- Seals the removable cover of an electrical control box against dust and splashes, indoors.
- The box opening has a flat rim, 280 x 320 mm outside and 18 mm wide all round.
- The cover is a shallow tray of 1.5 mm steel sheet, 282 x 322 mm inside, whose folded edges, 16 mm high, reach back round the box. Its flat face presses squarely on the rim. Spacers, 7 mm in diameter, stop it 2 mm away from the rim.
- The four spacers, with M4 screws through them, stand on the rim 129 mm to each side of the box's middle and 130 mm above and below it.
- The cover comes off for service, and the seal must recover each time.
- Yearly need: 300.

Closed-cell foam seals a flat rim at low pressure, so four small screws are enough and the thin cover, stiffened by its folded edges, hardly bows between them. The sheet is 3 mm thick. The spacers stop the cover at 2 mm, which squeezes the foam by a third every time, however hard the screws are turned.

It is one ring, cut on a steel-rule die, so there is no joint at a corner to leak. Outside it measures 278 x 318 mm, 1 mm inside the rim's edge all round. The window is 244 x 284 mm, level with the rim's inner edge, which makes a band 17 mm wide.

Four 7.5 mm holes clear the spacers. About 6 mm of foam remains outside each hole and 3 mm inside it, so the ring stays unbroken.

CAD program (CadQuery, mm):

```python
"""Box gasket."""

import cadquery as cq

SIDES = (-1, 1)
BOX_W = 280
BOX_H = 320
BOX_LIP = 18
GASKET_FREE = 3
COVER_SPACER = 7  # the cover is drawn down on four spacers, which set the gasket's squeeze
COVER_SCREWS = [(s * (BOX_W / 2 - 11), v) for s in SIDES for v in (-130, 130)]
GASKET, GASKET_WINDOW = (BOX_W - 2, BOX_H - 2, 3), (BOX_W - 2 * BOX_LIP, BOX_H - 2 * BOX_LIP, 3)
GASKET_HOLE = COVER_SPACER + 0.5


def rounded_plate(width, height, radius):
    return cq.Workplane("XY").rect(width, height).extrude(GASKET_FREE).edges("|Z").fillet(radius)


holes = cq.Workplane("XY").pushPoints(COVER_SCREWS).circle(GASKET_HOLE / 2).extrude(GASKET_FREE)

gasket = rounded_plate(*GASKET).cut(rounded_plate(*GASKET_WINDOW)).cut(holes)

result = gasket
```
